A stainless cupboard, 866 mm wide, 700 deep and 708 high, stands under a laboratory workstation. This part forms either end. Heights are from the cupboard's base, depths from its front.
- The floor fits between the two ends, with 20 mm upturned edges to join to.
- The back sheet's rear face lies 698.8 mm deep.
- The top's underside is at 706.8 mm. Its edges fold down outside, with a 1.2 mm inner bend radius.
- A head rail, from 627 to 700 mm high, ends 47 mm in from the cupboard's outside.
- Two weld-on hinge leaves, 54 mm high, are centred at 47 and 567 mm. They lie flat on a plane 47 mm in from the outside and reach 18 mm deep.
- The door weighs 2.7 kg, centred 190 mm from its hinges.
- 200 a year, for both ends.

One sheet does the work of panel, door post and rear corner. It is laser cut from 1.2 mm stainless steel 430 and folded, then welded to the other sheets.

At the front it turns in 47 mm, to the plane of the hinges, and then 20 mm back. That last fold gives the 18 mm hinge leaves a flat face to be welded to, and the head rail a place to end. It also makes the thin edge stiff. The door pulls on its top hinge with only 2.7 x 9.81 x 190 / 520 = 10 N.

At the rear a 20 mm flange turns in behind the back sheet, for its welds. The side is 705.6 mm high, so it stops 1.2 mm short of the top's underside and clears the bend there.

The section is the same over the whole height and has no holes. Turned upside down, the part therefore fits the other end.

The part in CadQuery (millimetres):

```python
"""Cupboard side, lying on its outer face at z = 0.

x runs along the depth from its middle, with the front at x = +350;
y runs along the height from its middle.
"""

import cadquery as cq

CUP_D = 700
CUP_H = 708
SHEET = 1.2
STILE = 47
LIP = 20

# closed tube with rounded bends
tube = (
    cq.Workplane("XY")
    .box(CUP_D, CUP_H - 2 * SHEET, STILE, centered=(True, True, False))
    .edges("|Y")
    .fillet(2 * SHEET)
    .faces("<Y or >Y")
    .shell(-SHEET)
)

# opening between the short leg and the lip of the stile
opening = cq.Workplane("XY", origin=(-CUP_D / 2, 0, LIP)).box(
    CUP_D - LIP, CUP_H, STILE, centered=(False, True, False)
)

result = tube.cut(opening)
```
